Needed: the small gear on the motor that rolls a robot's forearm.

Positions run from the motor's flange along the shaft.
- The shaft is 19 mm across and 35 long. Its 6 mm key stands 2.5 mm out, from 7 to 33 mm; the motor's spigot is 3 mm high.
- The wheel it drives has 70 teeth of module 1.5, 20 degrees, between 48 and 62 mm. The axes are 80.25 mm apart.
- Beyond the spigot's seat the housing is bored 64 mm, to a depth of 67 mm. It has no seat for a bearing.
- The motor gives 2.4 N m, and 7.2 N m at its peak, both ways.
- Grease surrounds the gears.

Volume is 300 a year, and the pinion must come off the shaft when a motor is replaced.

Two axes 80.25 mm apart at module 1.5 leave 107 − 70 = 37 teeth for the pinion. They are 58.5 mm across the tips, inside the 64 mm bore.

The wheel's teeth start 13 mm beyond the shaft's end, so the pinion has to reach past it: 59 mm long, with a 36 mm shank. Without a bearing the shaft carries the overhang. The peak tooth force is 7.2/0.02775/cos 20° = 276 N, and 55 mm from the flange it bends the 19 mm shaft by 15 N m, or 23 MPa. That is acceptable.

Teeth 18 mm wide cover the wheel's 14 with 2 mm to spare on each side. The bore fits the shaft over its last 32 mm and is relieved to 26 mm ahead of that. A keyway takes the torque, and an M6 set screw on the key holds the pinion lengthwise and lets it come off again.

I hob it from 16MnCr5 and case harden the toothed end, since it runs for years in the same grease.

The part in CadQuery (millimetres):

```python
"""J4 pinion. z = 0 is the face of its toothed end, 64 mm from the motor's flange, and z runs back toward the motor."""

import math
import cadquery as cq

FIT = 0.04  # play of a spigot in its H7 seat
LEAD = 0.6  # lead-in chamfer


def polar(r, angle):
    return r * math.cos(math.radians(angle)), r * math.sin(math.radians(angle))


J4_MODULE, J4_PINION_TEETH = 1.5, 37
SHAFT_D, KEY = 19, 6
KEY_HIGH = 2.5  # DIN 6885: how far a key stands out of its shaft
KEY_PLAY = 0.3
BACKLASH = 0.06  # a wheel
PINION_SHANK = 36
FACE, LENGTH, HELD = 18, 59, 32
BORE_D = 26
PINION_SCREW = 18  # from the pinion's end to its set screw
SCREW_D = 6
KEY_TOP = SHAFT_D / 2 + KEY_HIGH - FIT / 4


def involute_outline(module, teeth):
    """Teeth of 20 degrees, the first one centred on +x."""
    pitch, root, tip = (module * (teeth / 2 + k) for k in (0, -1.25, 1))
    base = pitch * math.cos(math.radians(20))
    roll = lambda r: math.tan(math.acos(base / r)) - math.acos(base / r)
    half = lambda r: math.degrees((math.pi * module / 2 - BACKLASH) / (2 * pitch) + roll(pitch) - roll(r))
    low = max(base, pitch - module)
    foot = half(low) + math.degrees(0.25 * module / root)
    profile = cq.Workplane("XY").moveTo(*polar(root, -foot))
    for k in range(teeth):
        a = 360 * k / teeth
        if k:
            profile = profile.lineTo(*polar(root, a - foot))
        profile = (
            profile.lineTo(*polar(low, a - half(low)))
            .threePointArc(polar(pitch, a - half(pitch)), polar(tip, a - half(tip)))
            .lineTo(*polar(tip, a + half(tip)))
            .threePointArc(polar(pitch, a + half(pitch)), polar(low, a + half(low)))
            .lineTo(*polar(root, a + foot))
        )
    return profile.close()


hub = cq.Workplane("XY").circle(PINION_SHANK / 2).extrude(LENGTH).faces(">Z").edges().chamfer(LEAD)

step = LENGTH - HELD
wide, narrow = BORE_D / 2, SHAFT_D / 2
bore = (
    cq.Workplane("XZ")
    .polyline([
        (0, 0), (wide + LEAD, 0), (wide, LEAD), (wide, step),
        (narrow + LEAD, step), (narrow, step + LEAD),
        (narrow, LENGTH - LEAD), (narrow + LEAD, LENGTH), (0, LENGTH),
    ])
    .close()
    .revolve(360, (0, 0), (0, 1))
)

keyway = (
    cq.Workplane("XY", origin=(0, 0, step))
    .box(SHAFT_D / 2 + KEY_HIGH + KEY_PLAY, KEY, HELD, centered=(False, True, False))
)

screw_hole = (
    cq.Workplane("YZ", origin=(PINION_SHANK / 2, 0, LENGTH - PINION_SCREW))
    .circle(SCREW_D / 2)
    .extrude(-(PINION_SHANK / 2 - KEY_TOP + 1.0))
)

result = (
    involute_outline(J4_MODULE, J4_PINION_TEETH)
    .extrude(FACE)
    .union(hub)
    .cut(bore)
    .cut(keyway)
    .cut(screw_hole)
)
```
